- Closes the top of a hollow steel post at the front end of a gantry's boom, and gives the front lifting point for that weldment.
- The post is 190 x 300 outside with 8 mm walls. Datum: the centre of its top. Its rear face, 190 wide, butts against the boom.
- A hoist eye M12 screws in on the centre line, 55 mm towards the boom. Afterwards a plug closes the hole.
- The weldment weighs about 205 kg; this point lifts 0.9 kN of it.
- Welding hall with grinding dust. The joint stays closed for life.
- Plates up to 300 mm long can be tumbled in the shop.
- Needed: 40 a year.

A plain plate does both jobs. It is laser-cut from 8 mm S235 to the post's outline, 190 x 300, and welded on. Cap and wall are equally thick, so they heat evenly under the torch.

The lifting load is light. Taken as a 174 mm strip across the opening, less the 12 mm hole, 900 N gives 39 N m over 162 × 8² / 6 = 1,728 mm³, or 23 MPa. The M12 thread goes right through. Its 8 mm hold four and a half turns, enough for 0.9 kN, so there is no need for a welded nut.

The thread is cut after welding, so heat and spatter can't spoil it. At 300 mm the blank just fits the tumbler, which breaks its edges.

CAD program (build123d, mm):

```python
"""Post cap."""

from collections import namedtuple
from build123d import *

UP, DOWN, RIGHT, LEFT, BACK, FRONT = (Vector(v) for v in [(0, 0, 1), (0, 0, -1), (1, 0, 0), (-1, 0, 0), (0, 1, 0), (0, -1, 0)])
PITCH = {3: 0.5, 4: 0.7, 5: 0.8, 6: 1, 8: 1.25, 10: 1.5, 12: 1.75, 16: 2, 20: 2.5}
EDGE_BREAK = 0.5  # on the open cut edges of plates that are too long to tumble
BOOM_W = 190
BOOM_WALL = 8
POST_D = 300
POST_LIFT_POINT_Y = 55
Holes = namedtuple("Holes", "spots way d depth kind through sink pitch runout", defaults=[0, 0])  # way points out of the metal


def tapped(spots, way, screw, depth, through=False, fine=0):
    return Holes(spots, way, screw, depth, "tap", through, None, fine or PITCH[screw])


def facing(at, way):
    return Plane(origin=at, x_dir=BACK if abs(way.X) > 0.99 else RIGHT if abs(way.X) < 0.01 else UP, z_dir=way)


def cutter(*points):
    """What a tool takes away under a face, from its outline (diameter, depth)."""
    return Solid.revolve(Face(Wire.make_polygon([(d / 2, 0, -z) for d, z in [(0, 0), *points, (0, points[-1][1])]])), 360, Axis.Z)


def drill(*patterns):
    holes = []
    for h in patterns:
        mouth, tip = [(h.d, 0)], []
        if h.kind == "countersink":
            mouth = [(h.sink[0], 0), (h.d, (h.sink[0] - h.d) / 2)]
        elif h.sink:
            mouth = [(h.sink[0], 0), h.sink, (h.d, h.sink[1])]
        if h.kind == "tap" and not h.through:
            tip = [(h.d - h.pitch, h.depth + k * h.pitch) for k in (0, 2)]
        elif h.runout:
            tip = [(h.d, h.depth + h.runout)]
        elif h.kind == "ream" and not h.through:
            tip = [(h.d - 0.2, h.depth + k) for k in (0, 1)]
        hole = cutter(*mouth, (h.d, h.depth), *tip)
        holes += [facing(spot, h.way) * hole for spot in h.spots]
    if holes:
        add(holes, mode=Mode.SUBTRACT)


def rims(plate, *ways):
    """The outlines of a plate's faces that look these ways."""
    return [edge for way in ways for edge in plate.faces().sort_by(Axis((0, 0, 0), way))[-1].outer_wire().edges()]


POST_CAP_HOLES = [tapped([Vector(0, POST_LIFT_POINT_Y, BOOM_WALL)], UP, 12, BOOM_WALL, True)]
length = BOOM_W
width = POST_D
thickness = BOOM_WALL
holes = POST_CAP_HOLES
opening = 0
broken = ()

with BuildPart() as plate:
    with BuildSketch():
        Rectangle(length, width)
        if opening:
            Circle(opening / 2, mode=Mode.SUBTRACT)
    extrude(amount=thickness)
    if broken:
        chamfer(rims(plate, *broken), EDGE_BREAK)
    drill(*holes)

result = plate.part
```
